- Carries 16 A from an inlet pin to a stranded 1.5 mm² wire inside a mains connector. Three per connector, 600,000 a year.
- Datum: the contact's own axis, which crosses the pin's at z = 9.7, 2° askew; x along the pin's width, z from the connector's face.
- Pin: 6 x 2 mm, reaching z = 14.5, or 17.5 for earth, at up to 70 °C.
- Chamber: x = -3.4 to 3.4, y = -2.2 to 2.4, from z = 7.6 to 23.5. Behind z = 16 it widens to x = 4.9; that step stops the contact forward, and a cap at z = 23.5 stops it backward.
- The tail leaves flat on the -y side, its inner face at y = -1.6, from z = 23.2 to 26, within x = -5 to 5.5. The housing fits it tightly, against melt moulded behind.
- The wire joins between z = 26 and 37, without solder.
- Withdrawing one pin may take 16 N at most.

Spring force and conductivity together suggest phosphor bronze. I stamp it from 0.6 mm strip in a progressive die and tin it.

The strip folds into a U round one edge of the pin, so a long pin can run on between the sides. The fold is 7.2 mm long and fits between the step and the cap. Its bend radius is 1.2 mm, twice the thickness.

A 6 mm wide leaf runs forward from each side. The two close to 1.3 mm near z = 9.7, then flare to admit the pin. I estimate 12 N a leaf, to be tested; at a friction of 0.5 that is 2 x 12 x 0.5 = 12 N to withdraw.

The tail is 9.6 mm wide in the housing's exit, which it fills against melt. Where it leaves the fold it is only 6 mm wide, or 3.6 mm², so its heating at 16 A needs a test. It ends in an open barrel, whose two wings roll into the strands over 3.5 mm.

CAD program (OpenSCAD, mm):

```openscad
// Socket contact.

$fn = 96;
eps = 0.001;

PIN_W = 6;
STRIP_T = 0.6;
LEAF_W = PIN_W;
FOLD_GAP = 3.2;
BEND_R = 1.2;
BASE_L = 7.2;
BEND_RELIEF = 0.8;
LEAF_L = 5.3;
LEAF_ANGLE = 9.8;
FLARE_L = 1.3;
FLARE_ANGLE = 30;
FOLD_BACK = 23.4;
SHANK_END = 28.3;
CRIMP_FROM = 31;
BARREL_END = 34.5;
WING = 1.5;
BARREL_CRIMPED = 2.8;
SHANK = [-4.6, 5];  // from side to side: it carries the current of both leaves, and fills a groove behind its chamber
BARREL_AT = [LEAF_W / 2, BEND_R - FOLD_GAP / 2];
CRIMP_AT = [BARREL_AT[0] + STRIP_T / 2, BARREL_AT[1]];
CAP_BACK = 26;
CONDUCTOR_D = 1.4;

mid = (FOLD_GAP + STRIP_T) / 2;
radius = BEND_R + STRIP_T / 2;
side = LEAF_W / 2;
half_t = STRIP_T / 2;
outer = radius + half_t;
inner = radius - half_t;
flat = mid - radius;  // half the straight part of the fold's back

// Points along an arc, both ends included.
function arc(centre, r, from, to) =
    let (steps = ceil($fn * abs(to - from) / 360))
    [for (i = [0:steps])
        let (a = from + (to - from) * i / steps)
        centre + r * [cos(a), sin(a)]];

function reverse(points) = [for (i = [len(points) - 1:-1:0]) points[i]];

// The outline of one face of a leaf, from its root to its tip, at an offset from the middle of the strip.
function leaf_side(offset) =
    let (
        lean = LEAF_ANGLE,
        flare = LEAF_ANGLE - FLARE_ANGLE,
        out_lean = [cos(lean), -sin(lean)],
        along_lean = [-sin(lean), -cos(lean)],
        along_flare = [-sin(flare), -cos(flare)],
        knee_at = [flat, FOLD_BACK - BASE_L - BEND_RELIEF],
        crown_at = knee_at + out_lean * (2 * radius) + along_lean * LEAF_L,
        knee = arc(knee_at, radius + offset, 0, -lean),
        crown = arc(crown_at, radius - offset, 180 - lean, 180 - flare),
        tip = crown[len(crown) - 1] + along_flare * FLARE_L
    )
    concat(knee, crown, [tip]);

module fold() {
    translate([0, 0, FOLD_BACK - BASE_L])
        linear_extrude(BASE_L)
            polygon(concat(
                [[-side, -mid - half_t]],
                arc([side, -flat], outer, -90, 0),
                arc([side, flat], outer, 0, 90),
                [[-side, mid + half_t], [-side, mid - half_t]],
                arc([side, flat], inner, 90, 0),
                arc([side, -flat], inner, 0, -90),
                [[-side, -mid + half_t]]
            ));
}

module leaves() {
    root_z = FOLD_BACK - BASE_L + eps;
    for (m = [0, 1])
        mirror([0, m, 0])
            rotate([90, 0, 90])
                linear_extrude(LEAF_W, center = true)
                    polygon(concat(
                        [[mid + half_t, root_z]],
                        leaf_side(half_t),
                        reverse(leaf_side(-half_t)),
                        [[mid - half_t, root_z]]
                    ));
}

module shank() {
    translate([0, -mid, 0])
        rotate([90, 0, 0])
            linear_extrude(STRIP_T, center = true)
                polygon([
                    [side, FOLD_BACK - eps],
                    [side, FOLD_BACK + BEND_RELIEF],
                    [SHANK[1], FOLD_BACK + BEND_RELIEF],
                    [SHANK[1], CAP_BACK],
                    [side, CAP_BACK],
                    [side, CRIMP_FROM],
                    [side - WING, CRIMP_FROM],
                    [SHANK[0], SHANK_END],
                    [SHANK[0], FOLD_BACK - eps]
                ]);
}

module barrel(open_to) {
    barrel_from = CAP_BACK + BEND_RELIEF;
    translate([BARREL_AT[0], BARREL_AT[1], barrel_from])
        linear_extrude(open_to - barrel_from)
            polygon(concat(
                [[-WING, -outer]],
                arc([0, 0], outer, -90, 90),
                [[-WING, outer], [-WING, inner]],
                arc([0, 0], inner, 90, -90),
                [[-WING, -inner]]
            ));
}

module ring() {
    translate([CRIMP_AT[0], CRIMP_AT[1], CRIMP_FROM - eps])
        linear_extrude(BARREL_END - CRIMP_FROM + eps)
            difference() {
                circle(d = BARREL_CRIMPED);
                circle(d = CONDUCTOR_D);
            }
}

// A strip folded to a U, with a leaf on each side, a flat shank, and an open barrel with two wings.
module make_contact(crimped = true) {
    union() {
        fold();
        leaves();
        shank();
        barrel(crimped ? CRIMP_FROM : BARREL_END);
        if (crimped)  // the wings, rolled into the strands, are drawn as a ring
            ring();
    }
}

make_contact();
```
